- Housing between the base and upper arm of a 12 kg cobot. It holds the drives of J1 (upright) and J2 (level).
- Datum: the point where the axes cross at 90°. J1's end face lies 231.5 mm below it; J2's lies 95.5 mm to the side.
- Neighbours' rims: base 196 mm, upper arm 184 mm in diameter, each 1 mm from its face. Each neighbour has a 3 mm gauge hole, 4 mm from its rim. At the joint's zero this hole lies square to both axes, on the right as seen from the upper arm and opposite J1's dowel.
- Two equal drives: flange 160 x 13 mm, eight M6 on a 148 mm circle, and a 6 mm dowel on that circle, midway between two screws. J1's dowel lies square to both axes; J2's is turned 45° from that direction toward the base.
- Behind the seat: 135 mm diameter for 50 mm, then slimmer, about 160 mm in all. This front part must shed heat to the housing.
- Wiring behind J2's drive must be reachable by hand.
- Peak torque 550 N m on each axis.
- Dust and spatter. 150 a year.

Two barrels that meet at a right angle, hollow throughout, are a shape for cores. At 150 a year A356 in sand needs only patterns and core boxes; cut from solid it would start as a 33 kg billet.

Walls are 4.5 mm. In a closed barrel of about 90 mm mean radius, 550 N m gives 550,000 / (2π × 90² × 4.5) = 2.4 MPa, so stiffness and sound casting set the wall, not strength.

Each drive's flange sinks 4 mm into its end, onto a bulkhead with 14 mm of M6 thread. Behind it a cast jacket, bored to 136 mm, stands 0.5 mm round the drive. Soft filler in that gap carries the heat across.

Opposite J2's seat the casting is cut off on a slant, which leaves a wide window to the wiring and a flat 7 mm seat for a cover with six M3 screws. The seats, end faces, bores, holes and this face are machined. A 3 mm gauge hole beside each seam marks the joint's zero.

The part in build123d (millimetres):

```python
"""Shoulder. The axes cross at the origin; x points up along J1's axis, and y along J2's toward the upper arm."""

import math
from build123d import *

class Sizes:
    """A set of named sizes."""

    def __init__(self, **sizes):
        self.__dict__.update(sizes)


class Drive(Sizes):
    """One size of joint cartridge. Its z runs rearward from the output face; the stations along it follow from the sizes."""

    def __init__(self, **sizes):
        super().__init__(**sizes)
        self.z_seat = self.bearing_w + self.sensor_front
        self.z_carrier = self.bearing_w + self.cup_l
        self.z_ring = self.z_carrier - self.ring_w
        self.z_shaft = self.z_ring + self.cam_web
        self.z_large = self.z_carrier + RECESS + SEAL_W + LIP
        self.z_stack = self.z_large + self.large_w + RACE_STOP + 1.2 + self.winding
        self.z_shield = self.z_stack + self.stack + self.winding + 2.5
        self.z_brake = self.z_shield + self.shield_t
        self.z_reader = self.z_brake + self.standoff
        self.z_encoder = self.z_reader - ENCODER_W - CHIP_GAP
        self.z_output = self.z_encoder + ENCODER_W - ENCODER_HUB
        self.z_board = self.z_reader + BOARD_T + BOARD_SPACER
        self.z_top = self.z_board + BOARD_T
        self.brake_w = self.z_encoder - 0.5 - self.z_brake
        self.z_hub = self.z_brake + self.brake_w - HUB_L
        self.flat = self.tail / 2 - HUB_FLAT
        self.tube_end = self.tube - 1
        self.tube_flat = self.tube_end / 2 - TUBE_FLAT


class End(Sizes):
    """One end of a link. Unless it says otherwise: how far its cartridge is turned, where its zero hole lies, and that its web has no tie mount."""

    turn, mark, mark_side, tie = 0, 4, 1, None


CLEAR = {2.5: 2.9, 3: 3.4, 4: 4.5, 5: 5.5, 6: 6.6, 8: 9, 10: 11}
BOLTS = 8
BOLT_START = 22.5
HUB_L = 9
HUB_FLAT = 0.6
TUBE_FLAT = 0.25
RECESS = 1.5
SEAL_W = 4
LIP = 2
RACE_STOP = 1
ENCODER_W = 8.5
ENCODER_HUB = 4
CHIP_GAP = 1.5
BOARD_T = 1.6
BOARD_SPACER = 3
FILLER_T = 0.5  # soft gap filler round gear and motor: it takes their heat to the casting, and no torque past the sensor
BIG_BOARD = Sizes(name="Driver board 90", d=90, hole=28, pcd=82, notch=39, loop=33, pegs=((6.1, -26.8), (27.9, -26.8)), rings=(44, 51, 65),
                  chain=("+48V", "+48V", "STO1", "CANH", "SPARE", "GND", "GND", "STO2", "CANL", "PE"))
SMALL_BOARD = Sizes(name="Driver board 68", d=68, hole=14, pcd=60, notch=28, loop=28, pegs=(), rings=(30, 38, 52),
                    chain=("+48V", "STO1", "CANH", "SPARE", "GND", "STO2", "CANL", "PE"))
LARGE = Drive(size=40, head="40", ratio=120, rated=450, peak=550, pitch_d=101.6, ring_d=135, ring_w=17, ring_pcd=120,
              pilot=108, m=6, cup_m=8, cup_l=45.6, boss=64, boss_t=8, cup_bore=32, cup_pcd=50,
              bearing_w=26, inner_d=114, body_d=132, spigot=120, tilt_nm=600, flange_d=160, flange_pcd=148, flange_t=7, out_pcd=78,
              out_m=8, web=9, boss_l=14, jacket=141.5, sensor_front=6, sensor_rear=9, waist=1,
              tube=30, bore=25, collar=39, collar_t=4, small="6806", small_d=42, small_w=7, large="6812", large_bore=60, large_d=78, large_w=10,
              cam_d=70, cam_pcd=56, cam_m=4, cam_web=5, motor_d=100, stack=30, winding=6, gap_d=75, rotor_bore=56, rim=2.5, slots=24,
              motor_nm=4.7, rpm=2400, lead=2.1, motor_wire="AWG16", phases="UVWUVW", amps=23, leads=(90, 65, 80, 110, 55),
              can_d=107, carrier_t=10, shield_t=5, tie_pcd=115, tie_m=4, tail=38, brake_d=74, brake_nm=5, brake_m=3, standoff=28, board=BIG_BOARD,
              lengths=Sizes(out=20, flange=25, cup=20, ring=35, cam=12, tie=65, brake=20),
              grams=Sizes(ring=850, cup=340, cam=380, outer=900, inner=1650, stator=830, rotor=360, brake=430))
SMALL = Drive(size=20, head="20", ratio=100, rated=44, peak=80, pitch_d=50.8, ring_d=70, ring_w=7.5, ring_pcd=62,
              pilot=55, m=3, cup_m=3, cup_l=28.8, boss=32, boss_t=4.5, cup_bore=16, cup_pcd=24,
              bearing_w=17, inner_d=51, body_d=70, spigot=55, tilt_nm=90, flange_d=87, flange_pcd=80, flange_t=5, out_pcd=42,
              out_m=4, web=6, boss_l=9, jacket=76.5, sensor_front=4, sensor_rear=5, waist=0.6,
              tube=15, bore=12, collar=21, collar_t=3, small="6802", small_d=24, small_w=5, large="6806", large_bore=30, large_d=42, large_w=7,
              cam_d=35, cam_pcd=29.5, cam_m=2.5, cam_web=2, motor_d=50, stack=19, winding=4, gap_d=35, rotor_bore=26, rim=1.6, slots=18,
              motor_nm=0.56, rpm=4000, lead=1.4, motor_wire="AWG22", phases="UVW", amps=4.5, leads=(80, 60, 53, 85, 45),
              can_d=54.5, carrier_t=8, shield_t=4, tie_pcd=61, tie_m=3, tail=20, brake_d=52, brake_nm=0.7, brake_m=2.5, standoff=21, board=SMALL_BOARD,
              lengths=Sizes(out=12, flange=16, cup=10, ring=20, cam=6, tie=50, brake=12),
              grams=Sizes(ring=130, cup=56, cam=55, outer=290, inner=220, stator=147, rotor=65, brake=130))
WIDE = Drive(**{**vars(SMALL), "head": "20 wide", "inner_d": 70, "body_d": 82, "spigot": 76, "tilt_nm": 185, "flange_d": 100, "flange_pcd": 92, "flange_t": 8.5, "jacket": 79,
                "lengths": Sizes(**{**vars(SMALL.lengths), "flange": 20}), "grams": Sizes(**{**vars(SMALL.grams), "outer": 320, "inner": 430})})
SHOULDER_ROWS = ((-231.5, 98, -231.5, -98, 98, 55, 50), (-170, 94, -150, -97, 96, 55, 50), (-112, 89, -45, -95, 94, 55, 50), (-100, 89, 42, -83, 93, 59, 53),
                 (-95, 91, 88, -28, 93, 59, 53), (-92.5, 93, 92, 45, 92, 55, 50), (-92, 95.5, 92, 95.5, 92, 55, 50))
FORE_ROWS = ((228, -58, 228, 58, 58, 55, 50), (320, -57, 320, 57, 57, 55, 50), (410, -56, 410, 57, 56, 56, 50), (468, -58, 490, 58, 56, 60, 50),
             (481, -64, 545, 56, 56, 64, 52), (485, -71, 583, 38, 55, 63, 54), (486.5, -81, 593, -20, 54, 57, 50), (487, -94.5, 593, -94.5, 53, 55, 50))
ROUND = 55
WRIST_ROWS = ((53, 54.5, -53, 54.5, 53), (86, 51, 86, -51, 51))
WRIST_TOP, WRIST_CROWN, WRIST_EDGE, WRIST_NECK, WRIST_BULGE, WRIST_BOSS_TAPER, WRIST_BLEND = -61, 3, 4.5, (-26, 96), (28, 110), 9, 4
COVER_M = 3
DECK_T = 7
OVAL_ARC = 138
FORE_COVER = Sizes(name="Forearm cover", at=(540, 8), heading=161.5, side=-1, tail=(80, 42), window=(39, 66, 22),
                   screws=((-47, 0, 12), (-24, 41, 20), (22, 45, 20), (80, 31, 16)))
SHOULDER_COVER = Sizes(name="Shoulder cover", at=(0, -50), heading=197, side=1, tail=(72, 48), window=(57, 60, 30),
                       screws=((-76, 0, 20), (-20, 62, 20), (55, 44, 16), (103, 0, 16)))
WRIST_COVER = Sizes(name="Wrist cover", at=(-12, -35), heading=-10, side=-1, tail=(32, 34), window=(27, 14, 26.5), screws=((-37, 19, 16), (44, 17, 12)))
SHOULDER_LINK = Sizes(rows=SHOULDER_ROWS, wall=4.5, covers=(SHOULDER_COVER,),
                      ends=(End(row=0, inward=(1, 0), drive=LARGE, seats=True, deep=4, turn=180),
                            End(row=-1, inward=(0, -1), drive=LARGE, seats=True, deep=4, turn=135)))
FORE_LINK = Sizes(rows=FORE_ROWS, wall=4.5, covers=(FORE_COVER,), ends=(End(row=-1, inward=(0, 1), drive=SMALL, seats=True, deep=16, mouth=92),))
WRIST_LINK = Sizes(rows=WRIST_ROWS, wall=4, covers=(WRIST_COVER,),
                   ends=(End(row=0, inward=(0, -1), drive=SMALL, seats=False, deep=4, tie=(30, 90)),
                         End(row=-1, inward=(-1, 0), drive=SMALL, seats=True, deep=3, mark_side=-1, turn=90)))
PILOT_L = 4
FORE_BULKHEAD = 6
TIE_SCREW = (0, 8)
TIE_SINK = 7.2
MARK_D, MARK_DEEP = 3, 3  # a hole at each side of a joint's seam takes the mastering gauge when the joint is at zero
UP = (Align.CENTER, Align.CENTER, Align.MIN)
CUT = Mode.SUBTRACT


def polar(r, angle):
    return r * math.cos(math.radians(angle)), r * math.sin(math.radians(angle))


def circle_of(pcd, count=BOLTS, start=BOLT_START):
    return [polar(pcd / 2, start + 360 * k / count) for k in range(count)]


def rounds(d, z0, z1, at=((0, 0),), mode=Mode.ADD, on=Plane.XY):
    """Bosses or holes of diameter d from z0 to z1 over a plane."""
    with Locations(*[on.location * Pos(x, y, min(z0, z1)) for x, y in at]):
        Cylinder(d / 2, abs(z1 - z0), align=UP, mode=mode)


def egg(on, head, along, tail):
    """Two circles, the first on the origin, joined by their tangents."""
    lean = math.degrees(math.acos((head - tail) / along))
    (ax, ay), (bx, by) = polar(head, lean), polar(tail, lean)
    with BuildSketch(on) as sketch:
        with BuildLine():
            ThreePointArc((ax, ay), (-head, 0), (ax, -ay))
            Line((ax, -ay), (along + bx, -by))
            ThreePointArc((along + bx, -by), (along + tail, 0), (along + bx, by))
            Line((along + bx, by), (ax, ay))
        make_face()
    return sketch.sketch


def section(ax, ay, bx, by, half, full, mid):
    """The control polygon of one section of a link: four quarters."""
    a, b, up = Vector(ax, ay), Vector(bx, by), Vector(0, 0, half)
    m, inner, outer = a + (b - a) * (mid / 100), ROUND / 100, full / 100
    top = [a, a + up * inner, m + up + (a - m) * inner, m + up, m + up + (b - m) * outer, b + up * outer, b]
    return top + [Vector(p.X, p.Y, -p.Z) for p in top[-2::-1]]


def slopes_of(rows):
    """The steps between rows, and slopes at them with which the skin never overshoots."""
    steps = [math.sqrt(math.dist(p[:2], q[:2]) + math.dist(p[2:4], q[2:4])) for p, q in zip(rows, rows[1:])]
    rise = [[(b - a) / h for a, b in zip(p, q)] for p, q, h in zip(rows, rows[1:], steps)]
    return steps, [rise[0], *([2 * a * b / (a + b) if a * b > 0 else 0 for a, b in zip(p, q)] for p, q in zip(rise, rise[1:])), rise[-1]]


def inset(rows, wall):
    """The rows of the room inside a wall."""
    inner = []
    for k, (row, slope) in enumerate(zip(rows, slopes_of(rows)[1])):
        a, b = Vector(*row[:2]), Vector(*row[2:4])
        across = (b - a).normalized()
        ways = [across if k in (0, len(rows) - 1) else Vector(-dy, dx).normalized() for dx, dy in (slope[:2], slope[2:4])]
        to_a, to_b = (way * math.copysign(wall, way.dot(across)) for way in ways)
        inner.append(((a + to_a).X, (a + to_a).Y, (b - to_b).X, (b - to_b).Y, row[4] - wall, *row[5:]))
    return inner


def lofted(rows, wall=0):
    """A smooth solid through the rows' sections; with a wall, the room inside it."""
    rows = inset(rows, wall) if wall else rows
    steps, slopes = slopes_of(rows)
    nets = [section(*row) for row in rows]
    ways = [[(q - p) * 1000 for p, q in zip(net, section(*(v + s / 1000 for v, s in zip(row, slope))))] for net, row, slope in zip(nets, rows, slopes)]
    faces = [Face(Wire([Edge.make_bezier(*net[i:i + 4]) for i in (0, 3, 6, 9)])) for net in (nets[0], nets[-1])]
    for k, h in enumerate(steps):
        span = [nets[k], [p + w * (h / 3) for p, w in zip(nets[k], ways[k])], [p - w * (h / 3) for p, w in zip(nets[k + 1], ways[k + 1])], nets[k + 1]]
        faces += [Face.make_bezier_surface([net[i:i + 4] for net in span]) for i in (0, 3, 6, 9)]
    return Solid(Shell(faces)).fix()


def dowel_on(pcd, turn=0):
    """Each screw circle of a joint has one dowel, so that it goes together in one way and keeps its zero."""
    return circle_of(pcd, 1, turn)


def end_plane(link, end):
    """On the middle of an end face, with z into the link."""
    ax, ay, bx, by = link.rows[end.row][:4]
    return Plane(((ax + bx) / 2, (ay + by) / 2), (0, 0, 1), end.inward)


def end_diameter(link, end):
    return 2 * link.rows[end.row][4]


def end_bores(end):
    """Diameter and depth of each step of an end's bore; the last goes through its web, or through the jacket that cools its cartridge."""
    s = end.drive
    if end.seats:
        mouth = [(end.mouth, end.deep - PILOT_L)] if hasattr(end, "mouth") else []
        return mouth + [(s.flange_d, end.deep), (s.ring_d + 2 * FILLER_T, end.deep + s.z_carrier + s.carrier_t - s.z_seat)]
    return [(s.flange_d + 3, end.deep), (s.collar, end.deep + s.web)]


def bulkhead(end):
    """How far in an end's bulkhead reaches."""
    return end.deep + (end.drive.boss_l if end.seats else end.drive.web)


def end_holes(end):
    s = end.drive
    return (s.m, circle_of(s.flange_pcd)) if end.seats else (CLEAR[s.out_m], circle_of(s.out_pcd))


def end_dowel(end):
    """Place and floor of the dowel's hole: blind in a seat, through a web."""
    s = end.drive
    return (dowel_on(s.flange_pcd, end.turn), end.deep + s.sensor_front + 0.5) if end.seats else (dowel_on(s.out_pcd), bulkhead(end))


def zero_marks(link):
    """The mouths of a link's mastering holes, with z outward."""
    spots = [end_plane(link, end).from_local_coords((end.mark_side * end_diameter(link, end) / 2, 0, end.mark)) for end in link.ends]
    if link is FORE_LINK:
        spots.append(Vector(FORE_ROWS[0][0] + FORE_BULKHEAD / 2, 0, FORE_ROWS[0][4]))
    return [Plane(at, (1, 0, 0), (0, 0, at.Z)) for at in spots]


def mark_hole(on):
    rounds(MARK_D, -MARK_DEEP, 5, mode=CUT, on=on)


def tie_seats(link):
    """Where a link's tie mounts stand, with z into its hollow and x along the wires, and how thick it is there: on a web, or else behind each window's tail."""
    webs = [(Plane(end_plane(link, end).location * Rot(0, 0, end.tie[1]) * Pos(end.tie[0], 0, bulkhead(end))), end.drive.web) for end in link.ends if end.tie]
    decks = [(Plane(cover_plane(c).location * Pos(c.window[1] + c.window[2] + 9, 0, -DECK_T) * Rot(180, 0, 0)), DECK_T) for c in link.covers]
    return [] if link is SHOULDER_LINK else webs or decks


def tie_screw(on, thickness):
    """The mouth of the countersink behind a tie mount, with z outward."""
    return Plane(on.from_local_coords((*TIE_SCREW, -thickness)), on.x_dir, -on.z_dir)


def cover_plane(c):
    return Plane(c.at, polar(1, c.heading), polar(1, c.heading + 90 * c.side))


def cover_field(c, lift=0, grow=0):
    """All that a cover takes the place of: open round its head, with a round or an oval tail."""
    along, radius, *oval = c.tail
    on = cover_plane(c).offset(lift)
    if not oval:
        return egg(on.shift_origin(cover_plane(c).from_local_coords((along - 250, 0, lift))), radius + 70 + grow, 250, radius + grow)
    with BuildSketch(on) as field:
        with BuildLine():
            tail = EllipticalCenterArc((along, 0), oval[0] + grow, radius + grow, -OVAL_ARC / 2, arc_size=OVAL_ARC)
            Polyline(tail @ 1, tail @ 1 + (tail % 1) * 350, tail @ 0 - (tail % 0) * 350, tail @ 0)
        make_face()
    return field.sketch


def cover_window(c, lift=0, grow=0):
    head, along, tail = c.window
    return egg(cover_plane(c).offset(lift), head + grow, along, tail + grow)


def cover_screws(c):
    """Place and length of each screw."""
    return [((u, side), length) for u, v, length in c.screws for side in sorted({-v, v})]


def wrist_skin(wall):
    (_, face, *_, boss), (foot, *_, foot_r) = WRIST_ROWS
    top, (neck, bulge) = WRIST_TOP + wall, ((x, d / 2 - wall) for x, d in (WRIST_NECK, WRIST_BULGE))
    taper, reach = math.tan(math.radians(WRIST_BOSS_TAPER)), face + 2 * WRIST_BLEND
    with BuildPart() as wrist:
        with BuildSketch(Plane.XY.rotated((180, 0, 0))) as half:
            with BuildLine():
                ThreePointArc((top, -neck[1]), (top - WRIST_CROWN, 0), (top, neck[1]))
                Line((top, neck[1]), neck)
                Spline(neck, bulge, tangents=((1, 0), (1, 0)))
                TangentArc(bulge, (foot, foot_r - wall), tangent=(1, 0))
                Polyline((foot, foot_r - wall), (foot, -neck[1]), (top, -neck[1]))
            make_face()
            split(bisect_by=Plane.ZX)
            fillet(half.vertices().sort_by_distance((top, neck[1]))[0], max(WRIST_EDGE - wall, 2))
        revolve(axis=Axis.X)
        with Locations(Plane.ZX.rotated((0, 90, 0))):
            Cone(boss - wall - face * taper, boss - wall + (reach - face) * taper, reach, align=UP)
        fillet(wrist.edges(Select.NEW), WRIST_BLEND)
        split(bisect_by=Plane.XZ.offset(-face))
    return wrist.part


def link_skin(link, wall=0):
    """The outside of a link; with a wall, the room inside it."""
    return wrist_skin(wall) if link is WRIST_LINK else lofted(link.rows, wall)


def link_room(link):
    """The hollow of a link: inside its wall, between the bulkheads at its ends and under the decks of its covers."""
    with BuildPart() as room:
        add(link_skin(link, link.wall))
        for end in link.ends:
            rounds(end_diameter(link, end) + (10 if end.drive is WIDE else -3), -5, bulkhead(end), mode=CUT, on=end_plane(link, end))
            if end.seats:
                rounds(end.drive.jacket, 0, end_bores(end)[-1][1], mode=CUT, on=end_plane(link, end))
        if link is FORE_LINK:
            rounds(2 * FORE_ROWS[0][4], FORE_ROWS[0][0] - 5, FORE_ROWS[0][0] + FORE_BULKHEAD, mode=CUT, on=Plane.YZ)
        for c in link.covers:
            extrude(cover_field(c, -DECK_T, link.wall), 120, mode=CUT)
    return room.solids().sort_by(SortBy.VOLUME)[-1]


link = SHOULDER_LINK

with BuildPart() as casting:
    add(link_skin(link))
    for c in link.covers:
        extrude(cover_field(c), 120, mode=CUT)
    add(link_room(link), mode=CUT)
    for c in link.covers:
        extrude(cover_window(c, -DECK_T - 0.5), 20, mode=CUT)
        rounds(COVER_M, -DECK_T - 0.5, 1, [at for at, _ in cover_screws(c)], CUT, cover_plane(c))
    for end in link.ends:
        on, bores = end_plane(link, end), end_bores(end)
        for d, depth in bores:
            rounds(d, -1, depth, mode=CUT, on=on)
        with Locations(on.location * Pos(0, 0, -0.5)):  # lead-in
            Cone(bores[0][0] / 2 + 1, bores[0][0] / 2 - 0.5, 1.5, align=UP, mode=CUT)
        d, at = end_holes(end)
        rounds(d, end.deep, bulkhead(end), at, CUT, on)
        at, floor = end_dowel(end)
        rounds(end.drive.m, end.deep, floor, at, CUT, on)
    for on in zero_marks(link):
        mark_hole(on)
    for on, thickness in tie_seats(link):
        with Locations(tie_screw(on, thickness)):
            CounterSinkHole(CLEAR[3] / 2, TIE_SINK / 2, thickness + 0.5, 90)

result = casting.part
```
